A wheeled pod carries one leg of a heavy vehicle on a fixed cross pin. On either side of the pod an upright steel plate, 19 mm thick, holds one end of that pin, and this piece forms the pin's seat in the plate.

Measured from the pod's centre plane, the plate's inner face lies at 215 mm and the leg's turning face at 208 mm, with the leg in the middle. That face is a bronze flange, 118 mm across. It must turn freely, and only the seats stop it sideways. The pin is 79.75 mm in diameter, with its axis 111.6 mm above the deck. Its head, 128 mm across and 10 mm thick, bears on the outer face of one seat and is kept by an M8 × 20 screw 54 mm from the axis. Each seat takes 73 kN vertically, while the pod rocks slowly. The plate can be cut to suit, and 16 pieces are needed a year.

A 19 mm plate alone would give the pin a short seat, so I weld a thick ring into it. It is turned from S355 tube and, when finished, is 136 mm outside, 80 mm in the bore and 50 mm long. The pressure is 73,000 / (80 × 50) = 18 MPa.

The outside diameter follows from the pin's head, which gets a full seat with 3 mm to spare all round inside the chamfer. It also leaves a 28 mm wall, and the M8 thread sits in the middle of it with 10 mm of steel on each side. The thread is 16 mm deep, for the 10 mm of screw that passes the head. All seats are tapped alike, so the pin can enter from either side.

The inner face stands 208.8 mm from the centre plane, 0.8 mm clear of the leg when that is in the middle. A side force closes this gap on one side, and the bronze flange then runs on the inner face, which is flat out to 134 mm and carries all of it. The bore is finished in line with its partner after welding, because the weld pulls it. A ring turned to the full 80 mm would leave nothing to cut, so the program draws it as turned, with a 76 mm bore: that leaves 2 mm all round, and the ring is bored to 80 mm once it is welded in. Edges have 1 mm chamfers, which lead the pin in; those of the bore are cut again after boring, which takes the first ones away.

The part in CadQuery (millimetres):

```python
"""Girder boss as turned; its bore is finished to BOGIE_PIN_D after welding.

z = 0 is the inner face, 208.8 mm from the pod's centre plane; z points outward and x up.
"""

import cadquery as cq

PITCH = {4: 0.7, 6: 1, 8: 1.25, 10: 1.5, 12: 1.75, 16: 2, 18: 1, 20: 2.5, 24: 3, 50: 1.5}
KEEPER_RIM = 14
BOGIE_PIN_D = 80
BORE_STOCK = 4  # on the diameter, bored out in line with the partner after welding
BOGIE_BOSS_D = 136
GIRDER_BOSS_L = 50


def tap(d, depth, place):
    """A blind thread, with the tapping drill three pitches deeper."""
    pitch = PITCH[d]
    core, floor = (d - pitch) / 2, -depth - 3 * pitch
    return (
        cq.Workplane("XZ", origin=place)
        .polyline([(0, 0), (d / 2, 0), (d / 2, -depth), (core, -depth), (core, floor), (0, floor - 0.6 * core)])
        .close()
        .revolve(360, (0, 0), (0, 1))
    )


def boss(d, bore, length):
    """A thick tube on z = 0."""
    return (
        cq.Workplane("XY")
        .circle(d / 2)
        .circle(bore / 2)
        .extrude(length)
        .edges("%CIRCLE")
        .chamfer(1)
    )


result = boss(BOGIE_BOSS_D, BOGIE_PIN_D - BORE_STOCK, GIRDER_BOSS_L).cut(
    tap(8, 16, (BOGIE_PIN_D / 2 + KEEPER_RIM, 0, GIRDER_BOSS_L))
)
```
